- 400 a year are needed of this lower half of a pipe clamp on a rock breaker's boom.
- It holds two steel pipes side by side, 20 and 25 mm in diameter, axes 36 mm apart and 28 mm above the boom's steel top plate.
- An upper half grips the pipes from above. Its lower face is 1 mm above the axes and its top 20 mm above them. Taking it off must free both pipes.
- The larger pipe carries oil that pulses about ten times a second.
- Along the pipes up to 40 mm is free, across them up to 80 mm.
- Dust, water, vibration.

The whole shape is one profile, so I laser-cut it from 20 mm S355 plate and stand it on edge: 68 mm across the pipes, with two round seats cut in the same pass. It is welded to the boom, so vibration has only one screw to work on.

The foot is 28 mm below the axes and the top 5 mm below them. With the upper half 1 mm above, a 6 mm gap remains, so the screw squeezes the pipes before the halves can meet.

One M8 thread between the pipes serves both. At the height of the axes 13.5 mm is free between them, and the hole sits in the middle of that, 1.25 mm toward the smaller pipe, with 2.75 mm left each side. An M8 x 40 screw through the upper half reaches 20 mm below the axes and so engages 15 mm. The thread is tapped before welding, while the piece is easy to hold.

CAD program (build123d, mm):

```python
"""Mixed saddle."""

from build123d import *

CLEAR = {8: 9, 10: 11, 12: 13.5, 16: 17.5, 20: 22}
RAM_HOSE = 18
MAIN_HOSE = 26
HAMMER_HOSE = 28
PIPE_D = 20
HAMMER_PIPE_D = 25
PIPE_HEIGHT = 28
DIPPER_PIPE_HEIGHT = 40
PIPE_PAIR = 36
SADDLE_LENGTH, SADDLE_PLATE, SADDLE_GAP, CAP_GAP, SADDLE_CAP = 68, 20, 5, 1, 20
FORK_CLAMP_HEIGHT = 50
CUT = Mode.SUBTRACT


def rod(d, at, along, length):
    """A plain cylinder from a point in a direction: a stub to add, or a drilling to take away."""
    return Solid.make_cylinder(d / 2, length, Plane(at, z_dir=along))


CLAMPS = {"Twin": ((PIPE_D, PIPE_D), PIPE_HEIGHT), "Mixed": ((PIPE_D, HAMMER_PIPE_D), PIPE_HEIGHT), "Single": ((HAMMER_PIPE_D,), DIPPER_PIPE_HEIGHT), "Hose": ((RAM_HOSE, HAMMER_HOSE), FORK_CLAMP_HEIGHT),
          "Feed": ((MAIN_HOSE,), FORK_CLAMP_HEIGHT)}


def saddle_span(kind, cap):
    """From and to in height. The halves stand apart, to squeeze a pipe; round hoses they close face to face."""
    above, below = (0, 0) if kind in ("Hose", "Feed") else (CAP_GAP, SADDLE_GAP)
    return (above, SADDLE_CAP) if cap else (-CLAMPS[kind][1], -below)


def saddle_blank(kind, cap):
    """Half a clamp with the lines' axes on y = 0."""
    lines, (low, high) = CLAMPS[kind][0], saddle_span(kind, cap)
    with BuildPart() as half:
        with BuildSketch():
            with Locations((0, (low + high) / 2)):
                Rectangle(SADDLE_LENGTH, high - low)
            for k, d in enumerate(lines):
                with Locations(((k - (len(lines) - 1) / 2) * PIPE_PAIR, 0)):
                    Circle(d / 2, mode=CUT)
        extrude(amount=SADDLE_PLATE)
    return half.part


def saddle_screws(kind):
    """Midway between two lines, or on both sides of one."""
    lines = CLAMPS[kind][0]
    return ((lines[0] - lines[1]) / 4,) if lines[1:] else (-22, 22)


kind = "Mixed"
cap = False

with BuildPart() as half:
    add(saddle_blank(kind, cap))
    add([rod(CLEAR[8] if cap else 8, (x, SADDLE_CAP, SADDLE_PLATE / 2), (0, -1, 0), SADDLE_CAP + CLAMPS[kind][1]) for x in saddle_screws(kind)], mode=CUT)

result = half.part
```
